This runner carries a vehicle up a 51 × 22 mm bar, whose wide faces have channels 37 mm wide and 7 deep, and takes 20.7 kN on its left, 88 to 140 mm from the bar's middle and 49 mm below the axis of the 14.8 mm sprung pin that holds it. The pin, 76 mm long, enters from the front, and its 5 mm cross pin rests 26 mm before the bar's middle plane; from the pin's axis, a 28 mm thick lever fork turns on a 12 mm bolt 43 right and 60 up, and a 7 mm latch with a 13 mm hole turns 29.5 left and 34 up, its back 41 mm before the middle plane. A cam bar slides up and down on the runner's front, with a rail 11 to 22.5 right and a 27.6 mm wide window in the middle. A 15 mm spring stands on the cam bar and pushes up against the runner 90 mm up, a second runner 38 mm thick moves inside it, reaching 34 left and 93 down, and 3,000 are needed a year for outdoor use.

So many seats round one passage call for a cored sand casting, parted in the bar's middle plane. Ductile iron with 483 MPa yield suits the load: the worst stress is estimated at 450 MPa, still to be tested.

The nose is a T, about 65 mm deep at the root: a 9.5 mm top, 44 mm wide and flared there, on a 10 mm web. At the root it sees about 190 MPa. Ridges grip the load and a lip ends the nose.

The passage has 7 mm walls and about 1 mm of play on each side. A tongue in the front channel carries the pin to 2 mm from the bar's web, which keeps its free span short. A bridge 63 mm in front guides the pin's tail.

Ears 30 mm apart take the fork. The latch turns on a machined 12.7 mm spigot, tapped M8. A box on the front holds the spring, and a 40 mm wide recess clears the second runner.

The part in FreeCAD (millimetres):

```python
"""Large runner."""

import FreeCAD as App
import Part
from FreeCAD import Vector
import math

DRAFT = 1.5
PITCH = 22.2
PIN_BORE = 15
CROSS_D = 5
CROSS_Y = -28.5
OVERTRAVEL = 4.2  # the bar's holes are a pitch apart; with the handle up, the second runner's pin clears its seat in them by this much; play and tilt take up to 2.5 of it, and a clamp at the bar's top 1
PIN_GAP = 2 * PITCH - OVERTRAVEL
WALL_Y, WAY_X, WAY_Y = 19, 26.8, 12
TONGUE_W, TONGUE_Y = 28, 6  # carries the pin close to the bar's web
SEAT_Y, SEAT_X, SEAT_TOP = CROSS_Y + CROSS_D / 2, 10, 12
BRIDGE_IN, BRIDGE_OUT = -63, -71
BRIDGE_X, BRIDGE_Z, FENCE_Z, POST_X = -21.5, -16, -2.9, (-11, 23.5)
UPPER_BRIDGE = (37, 17)
RUNNER_X, RUNNER_TOP, RUNNER_BOTTOM = (-46, 38), 96, -17
BODY = [(RUNNER_X[0], RUNNER_BOTTOM, 4), (RUNNER_X[1], RUNNER_BOTTOM, 4), (RUNNER_X[1], 88, 6), (33, RUNNER_TOP, 5), (RUNNER_X[0], RUNNER_TOP, 20)]
PIVOT, PIVOT_HOLE, EAR_IN, EAR_OUT = (43, 60), 12.2, 15, 23
PIVOT_BOSS_D, PIVOT_BOSS_Y = 27, 25.5  # the rear ear is thickened, so that the nut, on a 2.5 thick washer, doesn't run onto the bolt's plain shank, 50 long
EAR = [(27.5, -1, 4), (38.5, -1, 4), (38.5, 32, 6), (66, 35, 20), (66, 76, 24), (27.5, 93, 4)]
FORK_ROOM = [(WAY_X - 1.3, 32, 4), (90, 14, 5), (90, 102, 5), (49, 102, 5), (36, 79, 5), (WAY_X - 1.3, 79, 4)]
LEG_X, LEG_Y, LEG_Z, NOSE_FILLET = (-45.5, -23.5), 37, (-116, 0), 9
RECESS_X, RECESS_Y, RECESS_Z, RELIEF_TOP = -36.5, 20, -98, 84  # room for the small runner
BACK_WINDOW = (-16, 14, 2, 76, 10)
NOSE_TOP, NOSE_T, NOSE_Y, WEB_Y, NOSE_ROOT = -49, 9.5, 22, 5, -40
NOSE = [(NOSE_ROOT, NOSE_TOP, 4), (-151, NOSE_TOP, 14), (-163, -38, 4), (-169, -44, 4), (-160, NOSE_TOP - NOSE_T, 12), (NOSE_ROOT, NOSE_TOP - NOSE_T, 4)]
NOSE_WEB = [(NOSE_ROOT, -54, 3), (-164, -54, 3), (-153, -79, 40), (-133, -91, 60), (NOSE_ROOT, -116, 3)]
NOSE_EYE = [((-129, -71.5), 6.5), ((-110, -73.5), 10)]
NOSE_FLARE = (-88, -62)
RIDGE_PITCH, RIDGE_R, RIDGE_H, NOSE_RIDGES, RIDGE_X = 6.5, 2.2, 1.2, 10, -140
BOX_W, BOX_Y, BOX_LIP, GUIDE_Z = 26, -39.5, 62, 48
SPRING_ROOM_W, SPRING_ROOM_Y, SPRING_TOP = 16.6, -35.5, 90
LATCH_AT, LATCH_BOSS_D, LATCH_RIB_Y = (-29.5, 34), 18.4, -25.5
LATCH_Y, LATCH_T, LATCH_HOLE = -41, 7, 13
SHOULDER_Y, SPIGOT_Y, SPIGOT_D, SPIGOT_STOCK = LATCH_Y + 0.3, LATCH_Y - LATCH_T - 0.9, LATCH_HOLE - 0.3, 1.5
LATCH_TAP, LATCH_DRILL = 21, 26
THUMB_Y, THUMB_TOP = 7.5, 45  # half the thickness of a thumb on the second runner's right, and its height above that runner's own pin; it rises into this runner


def outline(corners):
    """A polygon of (x, y, radius) corners, rounded."""
    arcs = []
    for k, (x, y, radius) in enumerate(corners):
        before, after = corners[k - 1], corners[(k + 1) % len(corners)]
        start = math.atan2(y - before[1], x - before[0]) - math.pi / 2
        end = math.atan2(after[1] - y, after[0] - x) - math.pi / 2
        turn = math.remainder(end - start, 2 * math.pi)
        radius = math.copysign(radius, turn)  # negative in a hollow corner
        reach = radius / math.cos(turn / 2)
        centre = (x - reach * math.cos(start + turn / 2), y - reach * math.sin(start + turn / 2))
        arcs.append((centre, radius, start, start + turn))
    return arcs


def block(x0, x1, y0, y1, radius):
    return outline([(x0, y0, radius), (x1, y0, radius), (x1, y1, radius), (x0, y1, radius)])


def link(a, b):
    """Two (centre, radius) circles and their tangents."""
    (p, r), (q, s) = a, b
    dx, dy = q[0] - p[0], q[1] - p[1]
    way = math.atan2(dy, dx)
    turn = math.acos((r - s) / math.hypot(dx, dy))
    return [(q, s, way - turn, way + turn), (p, r, way + turn, way + 2 * math.pi - turn)]


def draw(arcs, y, inset):
    """The wire of an (x, z) outline at y, moved inwards by inset; its (centre, radius, start, end) arcs are joined by lines."""

    def on(centre, radius, angle):
        return Vector(centre[0] + (radius - inset) * math.cos(angle), y, centre[1] + (radius - inset) * math.sin(angle))

    points = [
        (on(centre, radius, start), on(centre, radius, (start + end) / 2), on(centre, radius, end))
        for centre, radius, start, end in arcs
    ]
    edges = []
    for k, arc in enumerate(points):
        edges.append(Part.Arc(*arc).toShape())
        edges.append(Part.LineSegment(arc[2], points[(k + 1) % len(points)][0]).toShape())
    return Part.Wire(edges)


def round_end(body, y, radius):
    """Fillets the edges of the end face at y."""
    edges = [e for e in body.Edges if all(abs(v.Y - y) < 1e-5 for v in e.Vertexes)]
    return body.makeFillet(radius, edges)


def pad(sketch, y0, y1, edge=0.0):
    """A drafted boss on an (x, z) outline, drawn from y0 to y1, with a rounded top edge."""
    inset = abs(y1 - y0) * math.tan(math.radians(DRAFT))
    body = Part.makeLoft([draw(sketch, y0, 0), draw(sketch, y1, inset)], True, True)
    return round_end(body, y1, edge) if edge else body


def stud(at, radius, y0, y1):
    """A round drafted boss, drawn from y0 to y1."""
    height = abs(y1 - y0)
    tip = radius - height * math.tan(math.radians(DRAFT))
    way = Vector(0, math.copysign(1, y1 - y0), 0)
    return Part.makeCone(radius, tip, height, Vector(at[0], y0, at[1]), way)


def rod(at, d, y0, y1):
    """A plain cylinder from y0 to y1."""
    way = Vector(0, math.copysign(1, y1 - y0), 0)
    return Part.makeCylinder(d / 2, abs(y1 - y0), Vector(at[0], y0, at[1]), way)


def both_sides(shape):
    """A shape and its mirror image across the parting plane."""
    return shape.fuse(shape.mirror(Vector(0, 0, 0), Vector(0, 1, 0)))


def twin(sketch, y, edge=0.0):
    """A pad to both sides of the parting plane."""
    return both_sides(pad(sketch, 0, -y, edge))


def bar_way(z0, z1):
    """The cored passage for the bar; a tongue is left standing in the bar's channel."""
    tongue = pad(block(-TONGUE_W / 2, TONGUE_W / 2, BRIDGE_Z, -BRIDGE_Z, 4), -WAY_Y, -TONGUE_Y, 2)
    return twin(block(-WAY_X, WAY_X, z0, z1, 4), WAY_Y, 2.5).cut(tongue)


def pin_bridge(right, top):
    """The seat of the cross pin, two posts that keep it level, and the plate that guides the climbing pin."""
    plate = [(BRIDGE_X, BRIDGE_Z, 4), (right, BRIDGE_Z, 4), (right, FENCE_Z, 4), (19, FENCE_Z, 3), (15, top, 12), (BRIDGE_X, top, 14)]
    seat = [(BRIDGE_X + 1, BRIDGE_Z + 1, 3), (SEAT_X, BRIDGE_Z + 1, 3), (SEAT_X, SEAT_TOP, 7), (BRIDGE_X + 1, SEAT_TOP, 12)]
    root = 4 - WALL_Y

    # the room inside the plate, around the posts
    inside = Part.makeBox(200, root - BRIDGE_IN, 200, Vector(-100, BRIDGE_IN, -100))
    for x0, x1 in ((BRIDGE_X, POST_X[0]), (POST_X[1], right)):
        inside = inside.cut(pad(block(x0, x1, BRIDGE_Z, FENCE_Z, 4), root, BRIDGE_OUT))

    # it stays clear of the outer corners, which run on from the posts into the plate
    depth = root - BRIDGE_OUT + 1
    inside = inside.cut(Part.makeBox(15.5, depth, 16.5, Vector(BRIDGE_X - 10, BRIDGE_OUT, BRIDGE_Z - 10)))
    inside = inside.cut(Part.makeBox(17, depth, FENCE_Z - BRIDGE_Z + 20, Vector(right - 7, BRIDGE_OUT, BRIDGE_Z - 10)))

    bridge = pad(outline(plate), root, BRIDGE_OUT, 2.5).cut(inside).removeSplitter()
    return bridge.fuse(pad(outline(seat), -WALL_Y, SEAT_Y, 1.5))


def large_runner_rooms():
    """What the core leaves free: the bar's passage, the small runner's recess, a relief, and the rooms of the fork and the thumb."""
    return [
        bar_way(LEG_Z[0] - 20, RUNNER_TOP + 20),
        twin(block(RECESS_X, 0, RECESS_Z, RUNNER_BOTTOM, 3), RECESS_Y, 2),
        twin(block(RECESS_X, -WAY_X + 8, RECESS_Z + 5, RELIEF_TOP, 4), WAY_Y - 2, 3),
        twin(outline(FORK_ROOM), EAR_IN, 3),
        twin(block(WAY_X - 8, 60, RUNNER_BOTTOM - 15, THUMB_TOP - PIN_GAP + 3, 4), THUMB_Y + 2, 2),
    ]


def spring_box():
    """The box that holds the spring and fits the cam bar's window, open below and at its lip."""
    spring_room = Part.makeBox(
        SPRING_ROOM_W, -SPRING_ROOM_Y, 50, Vector(-SPRING_ROOM_W / 2, SPRING_ROOM_Y, SPRING_TOP - 50)
    )
    lip = Part.makeBox(BOX_W, 10, 30, Vector(-BOX_W / 2, SPRING_ROOM_Y - 10, BOX_LIP - 30))
    return (
        pad(block(-BOX_W / 2, BOX_W / 2, GUIDE_Z, RUNNER_TOP - 0.6, 2.5), 3 - WALL_Y, BOX_Y, 1.5)
        .cut(spring_room)
        .cut(lip)
    )


def large_runner_casting():
    corners = [(NOSE_FLARE[0], 0), (NOSE_FLARE[0], 3 - NOSE_Y), (NOSE_FLARE[1], 1 - LEG_Y), (NOSE_ROOT, 1 - LEG_Y), (NOSE_ROOT, 0)]
    flare = (
        Part.Face(Part.makePolygon([Vector(x, y, NOSE_TOP - NOSE_T) for x, y in corners + corners[:1]]))
        .extrude(Vector(0, 0, NOSE_T))
        .common(pad(block(NOSE_FLARE[0] - 9, -30, NOSE_TOP - NOSE_T, NOSE_TOP, 3), 0, -LEG_Y))
    )

    # leg, nose and web
    runner = (
        pad(block(*LEG_X, *LEG_Z, 4), 0, -LEG_Y, 3)
        .fuse(pad(outline(NOSE), 0, -NOSE_Y, 2.5))
        .fuse(pad(outline(NOSE_WEB), 0, -WEB_Y, 1.5))
        .removeSplitter()
    )
    edges = [
        e
        for e in runner.Edges
        if e.Length > 50 and abs(e.CenterOfMass.y + WEB_Y) < 0.1 and e.CenterOfMass.z > NOSE_TOP - 41
    ]
    runner = runner.makeFillet(3, edges)
    runner = runner.cut(pad(link(*NOSE_EYE), -WEB_Y, 0))

    # body and ear
    runner = (
        runner.fuse(flare)
        .fuse(pad(outline(BODY), 0, -WALL_Y, 3))
        .fuse(pad(outline(EAR), 0, -EAR_OUT, 2.5))
        .removeSplitter()
    )
    edges = [
        e
        for e in runner.Edges
        if e.Length > 15 and math.hypot(e.CenterOfMass.x - LEG_X[0], e.CenterOfMass.z - NOSE_TOP) < 1.5
    ]
    runner = runner.makeFillet(NOSE_FILLET, edges)

    # a row of teeth for grip
    for k in range(NOSE_RIDGES):
        runner = runner.fuse(stud((RIDGE_X + k * RIDGE_PITCH, NOSE_TOP + RIDGE_H - RIDGE_R), RIDGE_R, 0, 3 - NOSE_Y))

    runner = both_sides(runner).removeSplitter()
    for room in large_runner_rooms():
        runner = runner.cut(room)
    runner = runner.cut(pad(block(*BACK_WINDOW), WALL_Y, WAY_Y - 1))

    return (
        runner.fuse(spring_box())
        .fuse(pad(block(LEG_X[1] - 7, BRIDGE_X + 6, BRIDGE_Z + 0.5, FENCE_Z - 0.5, 3), -WALL_Y, 2 - LEG_Y, 1.5))
        .fuse(pin_bridge(*UPPER_BRIDGE))
        .fuse(pad(block(LATCH_AT[0] - 7.5, BRIDGE_X + 0.5, BRIDGE_Z + 2, LATCH_AT[1], 3), -WALL_Y, LATCH_RIB_Y, 2))
        .fuse(stud(LATCH_AT, LATCH_BOSS_D / 2, -WALL_Y, SPIGOT_Y - SPIGOT_STOCK))
        .fuse(round_end(stud(PIVOT, PIVOT_BOSS_D / 2, WALL_Y, PIVOT_BOSS_Y), PIVOT_BOSS_Y, 1))
        .removeSplitter()
    )


result = (
    large_runner_casting()
    .cut(rod(LATCH_AT, LATCH_BOSS_D, SHOULDER_Y, SHOULDER_Y - 15))
    .fuse(rod(LATCH_AT, SPIGOT_D, SHOULDER_Y, SPIGOT_Y))
    .cut(rod(LATCH_AT, 8, SPIGOT_Y, SPIGOT_Y + LATCH_TAP))  # M8
    .cut(rod(LATCH_AT, 6.8, SPIGOT_Y, SPIGOT_Y + LATCH_DRILL))
    .cut(rod((0, 0), PIN_BORE, 0, BRIDGE_OUT))
    .cut(rod(PIVOT, PIVOT_HOLE, 100, -100))
    .removeSplitter()
)
Part.show(result)
```
